A wheeled greenhouse robot needs a part that holds each drive's worm gearmotor square to the wheel axle, inside a welded steel bracket; ten are needed a year. Measured from the axle, the underside of the bracket's top is 61 mm above, the bracket is 120 mm wide, and two side gussets 4 mm thick stand with their outer faces 54 mm to front and back. The gearbox has a 55 mm pilot, 2 mm proud, and four M6 threads on a 65 mm circle, straight above, below, ahead and behind; its reaction torque peaks at 22 N m. The ground is 125 mm below the axle and 60 mm of that must stay free, in damp, dirty surroundings.

The part must locate the pilot and pass 22 N m into the bracket, which is only 22 / (4 x 0.0325) = 169 N at each screw. A flat plate of 4 mm S235 does that, welds to the bracket and is thicker than the pilot is proud. It is laser-cut and coated with the bracket, its seat masked.

It reaches from the bracket's top, 61 mm above the axle, to 50 mm below, which leaves 75 mm to the ground. Its 120 mm width runs 6 mm past each gusset, room for the weld. The lower corners are rounded to 25 mm.

The pilot hole is 55.3 mm. Closed 6.6 mm screw holes would leave a web of only 1.55 mm beside it, so the holes run into the pilot as open slots. The pilot centres the gearbox, and the screws only clamp.

CAD program (FreeCAD, mm):

```python
"""Gearbox plate. Welded under the bracket, on a mandrel through its pilot hole and the bearing housing's hole in the bracket's outer leg; its x points down."""

import FreeCAD as App
import Part
from FreeCAD import Vector

CLEAR = {3: 3.4, 4: 4.5, 5: 5.5, 6: 6.6, 8: 9}  # clearance holes, ISO 273 medium
tyre_r = 125
axle_z = tyre_r
frame_z = 190
gearbox_pilot_d = 55
gearbox_bolt_circle = 65
bracket_t = 4
bracket_l = 120
bracket_drop = 50
bracket_corner = 25
bracket_top = frame_z - axle_z - bracket_t / 2
gusset_h = bracket_top - bracket_t / 2

plate = Part.makeBox(bracket_drop + gusset_h, bracket_l, bracket_t, Vector(-gusset_h, -bracket_l / 2, 0))
corners = [e for e in plate.Edges if e.CenterOfMass.x > bracket_drop - 0.01 and e.Length < bracket_t + 0.01]
plate = plate.makeFillet(bracket_corner, corners)
plate = plate.cut(Part.makeCylinder(gearbox_pilot_d / 2 + 0.15, bracket_t))

x = gearbox_bolt_circle / 2
r = CLEAR[6] / 2
slot = Part.Face(Part.Wire([
    Part.LineSegment(Vector(-x, -r, 0), Vector(x, -r, 0)).toShape(),
    Part.Arc(Vector(x, -r, 0), Vector(x + r, 0, 0), Vector(x, r, 0)).toShape(),
    Part.LineSegment(Vector(x, r, 0), Vector(-x, r, 0)).toShape(),
    Part.Arc(Vector(-x, r, 0), Vector(-x - r, 0, 0), Vector(-x, -r, 0)).toShape(),
])).extrude(Vector(0, 0, bracket_t))
for turn in (0, 90):
    plate = plate.cut(slot.rotated(Vector(0, 0, 0), Vector(0, 0, 1), turn))  # the screws lie too near the pilot for closed holes

result = plate.removeSplitter()
Part.show(result)
```
